A servo for the left tail surface lies in an open-topped housing, and this lid closes it. From the leading edge at the tail panel's root, the housing runs from 55 to 122 mm aft and from 9.3 to 45 mm inboard, with 5 mm corner radii and walls 1.2 mm thick. Two bosses end level with its rim and have 1.7 mm pilot holes: one 60.5 mm aft and 40 mm inboard, the other 116 mm aft and 27 mm inboard. The servo's case stays 3 mm below the rim. The lid sits in an airflow of up to 28 m/s, comes off for service, and is needed 120 times a year.

The air loads the lid with 480 Pa x 67 x 35.7 mm, about 1.1 N, so two tapping screws of 2.2 mm are ample. They sit near opposite ends and pass through 2.4 mm holes into the bosses.

It is a flat plate, 2 mm thick, printed in resin and painted. The outline is the housing's own, so no edge stands out into the flow, and the upper edges have a 0.8 mm chamfer. The underside stays flat: with 3 mm of air over the servo it needs no pocket.

Three grooves, 36 x 3 mm and 0.8 mm deep, run along the top. They leave 1.2 mm of plate and keep clear of the screw heads.

CAD program (CadQuery, mm):

```python
"""Left housing lid."""

import cadquery as cq

HOUSING, HOUSING_SCREWS = ((55, 122), (-45, -9.3)), ((60.5, -40), (116, -27))


def make_right_housing_lid():
    (x0, x1), (y0, y1) = HOUSING
    x, y = (x0 + x1) / 2, (y0 + y1) / 2
    lid = (
        cq.Workplane("XY", origin=(x, y, 0))
        .box(x1 - x0, y1 - y0, 2, centered=(True, True, False))
        .edges("|Z")
        .fillet(5)
        .faces(">Z")
        .edges()
        .chamfer(0.8)
    )
    slots = (
        cq.Workplane("XY", origin=(x - 4, y, 2))
        .rarray(1, 8, 1, 3)
        .slot2D(36, 3)
        .extrude(-0.8)
    )
    screws = cq.Workplane("XY").pushPoints(HOUSING_SCREWS).circle(2.4 / 2).extrude(2)
    return lid.cut(slots).cut(screws)


piece = make_right_housing_lid()

result = piece.mirror("XZ")
```
